A therapy trainer's swing arm has a plastic skin. I need the right half of its rear end, round the pivot, where a motor gives off heat.

Datum: centre of the pivot; x rearward, z to the right; angles count upward from rearward. The front skin ends at x -31 and must run on flush into yours: in the seam its outside lies there 100 mm above and 89 mm below the pivot, and its straight top falls 9° toward the rear. The left half meets yours at z 0. A tube of 180 mm diameter, which turns with the skin, begins at z 46.5 and can't be removed for service. Behind its end stand four 20 mm spacers on a 72 mm radius, at 45° to the axes.

Lugs on the middle plate, at 91.1 mm radius, have M4 threads in the seam at 15° and -65°. A metal horn, 70 x 50 mm, comes out at 87°. A separate pad covers the seam below and has a 19.4 mm spigot at -98°.

No finger may reach inside. It is wiped daily; 300 a year.

At 300 a year a skin this size suits vacuum forming. I use flame-retardant ABS, because motor and wiring lie beneath. The outside starts at 94 mm radius in the seam; forward of about x 14 its top runs straight on into the front skin's. It narrows toward the tube, so it leaves the mould freely. The wall is 2.5 mm.

The tube stays on, so the cuff must slide in from behind. Its side has an 86 mm radius opening, whose lip lies under the tube's 90 mm end and hides the gap. At x -31 the opening's mouth is still 160 mm wide and passes the spacers.

The two M4 screws sit in the seam. Each half has half of each hole, so one screw holds both cuffs. The horn's opening, 26.5 mm deep in this half, starts at the front edge, so the cuff can slide past the horn. It leaves 1.5 mm beside and behind it.

Nine 3 mm holes underneath let the air through and keep fingers out. Half of a 20 mm notch in the seam takes the pad's spigot.

Beside the horn's opening the top is a strip 19.5 mm wide and 72 mm long, whose front end only butts against the front skin. With its lip alone it would have about 70 mm⁴, and ABS has about 2200 MPa, so a push of 10 N would bend the end in by 10 x 72³ / (3 x 2200 x 70) = 8 mm, and a firmer one would let a finger in. A rib of 2.5 mm ABS sheet is therefore cemented under the strip, from z 35 to 37.5. It runs on 27 mm under the front skin, and its straight foot lies 1 mm above the two upper spacers, which take the push. To stiffen the strip alone wouldn't do, because the skin behind it would bend too.

A push of 10 N on the strip's edge, 10 mm beside the rib, also twists the strip. With 190 mm⁴ in torsion and a shear modulus of about 800 MPa, that is 10 x 10² x 72 / (800 x 190) = 0.5 mm. So the end gives about 1.5 mm in all, and 2.5 mm at 30 N, which is too little for a finger. The cuff still slides in from behind: the rib passes over the spacers, and 10 mm beside the horn.

CAD program (FreeCAD, mm):

```python
"""Right cuff. The shell's rear end; it slides on from behind, and two screws in the seam hold both cuffs."""

import math
import FreeCAD as App
import Part
from FreeCAD import Vector

ARM = 435  # swing axis to crank axis
HORN_ANGLE = 87
TUBE_D = 180
DRUM_R, DRUM_RIM, HUB_R, SHELL_HALF, SHELL_BAND, SHELL_T, SHELL_SEAM = 161, 151, 94, 46, 20, 2.5, 0.4
WAIST_R, BELLY = 330, -79.5  # BELLY: the direction in which the straight underside faces
CUFF_SEAM, CUFF_SCREWS, SHELL_LIP = -31, (15, -65), 86  # the shells part here, so that they come off between the cross tubes
MAST_WIDE = 50
CLEAR = {3: 3.4, 4: 4.5, 5: 5.5, 6: 6.6, 8: 9, 10: 11}


def sin(angle):
    return math.sin(math.radians(angle))


def cos(angle):
    return math.cos(math.radians(angle))


def tan(angle):
    return math.tan(math.radians(angle))


def polar(r, angle, centre=(0, 0)):
    return Vector(centre[0] + r * cos(angle), centre[1] + r * sin(angle), 0)


def arc(centre, r, a, b):
    return Part.Arc(*(polar(r, k, centre) for k in (a, (a + b) / 2, b))).toShape()


def line(start, end):
    return Part.LineSegment(start, end).toShape()


def drill(shape, angle, points, d, depth):
    """Holes into the hub's rim, towards the swing axis; points are given across and along that axis."""
    holes = [
        Part.makeCylinder(d / 2, depth, Vector(HUB_R + 2, x, z), Vector(-1, 0, 0)).rotated(Vector(0, 0, 0), Vector(0, 0, 1), angle)
        for x, z in points
    ]
    return shape.cut(holes)


def shell_outline(drum, hub, z, waist=None):
    """The arm's outline at height z: straight on top; underneath it runs straight into the hub, or is drawn in by an arc of radius waist."""
    crank, top = (-ARM, 0), math.degrees(math.acos((drum - hub) / ARM))
    if waist:
        along = ((waist + hub) ** 2 - (waist + drum) ** 2 + ARM**2) / (2 * ARM)
        centre = (-along, -math.sqrt((waist + hub) ** 2 - along**2))
        leave, join = (math.degrees(math.atan2(centre[1], centre[0] - c[0])) for c in (crank, (0, 0)))
        under = [arc(crank, drum, BELLY, leave), arc(centre, waist, leave + 180, join + 180)]
    else:
        join = BELLY - math.degrees(math.acos((drum - ARM * cos(BELLY)) / hub))
        start, end = polar(drum, BELLY, crank), polar(hub, join)
        middle = start + (end - start) * (1 / 6)
        under = [line(start, middle), line(middle, end)]
    edges = [arc(crank, drum, top, 360 + BELLY), *under, arc((0, 0), hub, join, top), line(polar(hub, top), polar(drum, top, crank))]
    return Part.Wire(edges).translated(Vector(0, 0, z))


def shell_body(inset):
    """Half of the arm as a solid; outside, the edges of its face are broken."""
    lean, neck, face, broken = SHELL_BAND * tan(3), TUBE_D / 2 + 1, SHELL_HALF - inset, 0 if inset else 1.4
    levels = [(DRUM_R - inset, HUB_R - inset, 0), (DRUM_R - lean - 0.92 * inset, HUB_R - lean - 0.92 * inset, SHELL_BAND - 0.56 * inset)]
    if inset:
        levels += [(DRUM_RIM - 0.7 * inset, neck - 0.9 * inset, face, WAIST_R + 5 * inset)]
    else:
        levels += [(DRUM_RIM + 0.5, neck, face - broken, WAIST_R + 18), (DRUM_RIM - broken, neck - broken, face, WAIST_R + 10)]
    return Part.makeLoft([shell_outline(*level) for level in levels], True, True)


VENT_ANGLE = -98
VENTS = [(x, z) for x in (-9, 0, 9) for z in (18, 26, 34)]
HORN_WAY, NOTCH_D = (73, MAST_WIDE + 3), 20
RIB_FROM, RIB_FOOT, RIB_Z = -58, 61.9, 35  # its foot lies 1 above the upper spacers, and reaches past the front one's middle


def shell_wall():
    """The right half of the arm's skin, behind the cuff's seam; its lip lies under the cross tube's end."""
    wall = shell_body(0).cut(shell_body(SHELL_T))
    wall = wall.common(Part.makeBox(200, 300, 100, Vector(CUFF_SEAM + SHELL_SEAM / 2, -150, SHELL_SEAM / 2)))
    return wall.cut(Part.makeCylinder(SHELL_LIP, 5, Vector(0, 0, SHELL_HALF - 4)))


def top_rib():
    """Sheet, cemented under the strip beside the horn; a push on the strip lands it on the two upper spacers."""
    rib = shell_body(SHELL_T / 2)  # so that it runs into the skin
    rib = rib.common(Part.makeBox(110, 40, SHELL_T, Vector(CUFF_SEAM + 1, RIB_FOOT, RIB_Z)))
    front = Part.makeBox(40, 20, SHELL_T, Vector(RIB_FROM, RIB_FOOT, RIB_Z))  # runs on under the front skin
    return rib.fuse(front).removeSplitter()


cuff = shell_wall().fuse(top_rib()).removeSplitter()
cuff = drill(cuff, VENT_ANGLE, [(0, 0)], NOTCH_D, 8)
cuff = drill(cuff, VENT_ANGLE, VENTS, 3, 10)
for angle in CUFF_SCREWS:
    cuff = drill(cuff, angle, [(0, 0)], CLEAR[4], 8)
horn_way = Part.makeBox(38, *HORN_WAY, Vector(HUB_R + 25 - 38, -HORN_WAY[0] / 2, -HORN_WAY[1] / 2))
cuff = cuff.cut(horn_way.rotated(Vector(0, 0, 0), Vector(0, 0, 1), HORN_ANGLE))

result = cuff.removeSplitter()
Part.show(result)
```
